A shallow tray sits on top of a plywood cabinet, and two stands holding a model hull slide along it. This piece is the tray's long side: it guides the stands and carries the floor's edge between the cabinet's end panels.

Measure y from the near end panel's outer face and z from the end panels' top edges (mm). All sheets are 3 thick.
- End panels: y 0 to 3 and 404 to 407. The tray must still drop over them if the sheet runs thick.
- Tray floor: z 0 to 3, with tabs 50 long at y 86 and 321.
- Short rims: y -3.5 to -0.5 and 407.5 to 410.5. At each corner their ears, 8 high, lie over this piece with tops level at z 20.

Hull arms swing above, so stay below z 25. Load: 15 N from one stand, anywhere along the length. Two per product, 6,000 a year.

The rim works as a beam 404 mm long between the end panels, so it stands on edge: 3 mm plywood, 24 mm high and 414 mm long, laser-cut. It rises 17 mm above the floor, enough to guide the stands and keep small parts in.

The lower edge hangs 4 mm below the end panels' tops. Notches 4 mm wide straddle the 3 mm panels with 0.5 mm on each side, so the tray drops on and stays located. The upper corners are cut away for the short rims' ears.

Two slots take the floor's tabs, and they set the weakest section, with 16.9 mm of wood above them. With 15 N at a slot's inner end the moment is 15 x 109.5 x 294.5 / 404 = 1,200 N mm. Over 142 mm³ that is 8.4 MPa, which plywood takes with a good margin.

The model, in CadQuery:

```python
"""Long rim.

x runs along it from the near end panel's outer face; y is height, with the end panels' top edges at y = HEIGHT.
"""

import cadquery as cq

T = 3  # plywood
PLAY = 0.25  # of a tab in its slot, which then takes a sheet 8% over its thickness
LENGTH = 407
HEIGHT = 292
MID_Y = LENGTH / 2
FAR_Y = LENGTH - T
RIM_Z, RIM_TOP, RIM_EAR = 288, 312, 8
CAP_PLAY = 0.5  # each end, between the short rim and the end panel that it laps
RIM_Y = (-CAP_PLAY - T, LENGTH + CAP_PLAY)
LONG_TAB, LONG_TABS = 50, [MID_Y - 117.5, MID_Y + 117.5]

result = (
    cq.Workplane("XY")
    .pushPoints([((RIM_Y[0] + RIM_Y[1] + T) / 2, (RIM_Z + RIM_TOP) / 2)])
    .rect(RIM_Y[1] + T - RIM_Y[0], RIM_TOP - RIM_Z)
    .extrude(T)
    .pushPoints([(y + T / 2, RIM_TOP) for y in RIM_Y])
    .rect(T + PLAY, 2 * RIM_EAR + PLAY)
    .cutBlind(T)
    # sits over the end panels
    .pushPoints([(y + T / 2, (RIM_Z + HEIGHT) / 2) for y in (0, FAR_Y)])
    .rect(T + 2 * CAP_PLAY, HEIGHT - RIM_Z)
    .cutBlind(T)
    .pushPoints([(y, HEIGHT + T / 2) for y in LONG_TABS])
    .rect(LONG_TAB + PLAY, T + PLAY)
    .cutBlind(T)
)
```
